Please draw the mount for a small belt encoder, 12 a year.

Datum is the axle's centre line, angles from the horizontal. The encoder is 48 mm across and has three M4 threads, 7 mm deep, on a 36 mm circle at 0°, 120° and 240°. A shaft coupling, 20 mm across, turns on the centre line and passes through the mount. Two round spacers, 10 mm outside, carry it from behind, each with an M6 screw through it; they stand 47 mm from the centre line, at 160° and 232°.

The encoder weighs about 0.2 kg and the coupling turns with almost no load. The encoder has no centring rim that we can use, so it will be lined up by its coupling. Dry hall.

It is a flat job: five screw holes and one opening, so a laser-cut plate.

Both spacers stand on the same side, and the encoder hangs out from them. I use 5 mm S235, which is stiff enough for 0.2 kg and leaves 5 mm of an M4 × 10 in the encoder's thread.

The middle opening is 22 mm, 1 mm clear of the coupling all round. The screw holes are plain clearance holes, 4.5 and 6.6 mm. Their play lets the encoder settle in line with the axle before it is tightened.

The outline is a four-sided shape drawn round the holes: two corners lie 13 mm beyond the spacers, and two close in the encoder's screws. All corners are rounded to 7 mm. Each spacer keeps a full 10 mm seat, with about 2 mm of plate outside it. The plate is tumbled and blackened.

The part in OpenSCAD (millimetres):

```openscad
// Encoder plate.

$fn = 96;

PILLAR_R = 47;
PILLAR_ANGLES = [160, 232];
ENCODER_PLATE_T = 5;
ENCODER_PCD = 36;
CLEAR_M4 = 4.5;
CLEAR_M6 = 6.6;
eps = 0.01;

function polar(r, degrees) = [r * cos(degrees), r * sin(degrees)];

PILLARS = [for (a = PILLAR_ANGLES) polar(PILLAR_R, a)];
ENCODER_SCREWS = [for (a = [0, 120, 240]) polar(ENCODER_PCD / 2, a)];

module outline() {
    offset(r = 7) offset(delta = -7)
        polygon([
            for (a = PILLAR_ANGLES) polar(PILLAR_R + 13, a),
            polar(PILLAR_R, -30),
            polar(PILLAR_R - 6, 65)
        ]);
}

module holes(points, d) {
    for (p = points)
        translate([p[0], p[1], -eps])
            cylinder(h = ENCODER_PLATE_T + 2 * eps, d = d);
}

module plate() {
    difference() {
        linear_extrude(height = ENCODER_PLATE_T) outline();
        holes([[0, 0]], 22);
        holes(PILLARS, CLEAR_M6);
        holes(ENCODER_SCREWS, CLEAR_M4);
    }
}

plate();
```
